This panel is the front of the hinged cover over a band saw's drive wheel. It closes a housing 535 mm wide and 646 mm high, whose two outer corners are rounded to 110 mm; a hinge runs along the top, and a 2 mm rim is welded behind the edge. From the lower inner corner, a bridge handle with M6 screws 140 mm apart is centred 325 mm across and 115 mm up, and a small brush guard hangs from two 5 mm rivets 24 mm up, at 40 and 75 mm across. A 250 N gas spring lifts the cover, coolant splashes its inside, and 300 are needed a year.

The operator lifts this cover at every blade change, so it should be light, and the rim behind it supplies most of the stiffness. I use 2 mm DC01 sheet, about 5 kg, the same thickness as the rim, so the two weld together without one burning through first.

The panel stays flat and has no bends. Its outline repeats the housing's, 535 x 646 mm with 110 mm radii on the outer corners, so no edge stands proud to catch a sleeve.

Two 6.6 mm holes take the handle. It sits low, far from the hinge, where the lift needs least force. Two 5.2 mm holes near the lower inner corner take the brush guard's rivets. All holes are cut by laser together with the outline, so the panel needs no drilling, and 300 a year would not repay a press tool. Paint follows once the cover is welded.

The model, in OpenSCAD:

```openscad
// Right cover. Its lower inner corner lies at x = 1265, y = 0, and its outer face at z = 0.

$fn = 96;

HANDLE_SPAN = 140;
COVER_X = [1265, 1800];  // inner and outer edge
COVER_H = 646;
COVER_R = 110;
COVER_T = 2;
HANDLE = [1590, 115];
BRUSH_RIVETS = [[1305, 24], [1340, 24]];

eps = 0.1;

function handle_screws(handle) = [
    for (side = [-1, 1]) handle + [side * HANDLE_SPAN / 2, 0]
];

// The outline that a wheel cover and the plate behind it share.
module housing_outline() {
    hull() {
        translate([COVER_X[0], 0])
            square([COVER_X[1] - COVER_X[0] - COVER_R, COVER_H]);
        for (y = [COVER_R, COVER_H - COVER_R])
            translate([COVER_X[1] - COVER_R, y])
                circle(r = COVER_R, $fn = 360);
    }
}

module holes(points, d) {
    for (p = points)
        translate([p[0], p[1], -COVER_T - eps])
            cylinder(d = d, h = COVER_T + 2 * eps);
}

module cover() {
    difference() {
        translate([0, 0, -COVER_T])
            linear_extrude(height = COVER_T)
                housing_outline();
        holes(handle_screws(HANDLE), 6.6);
        holes(BRUSH_RIVETS, 5.2);
    }
}

cover();
```
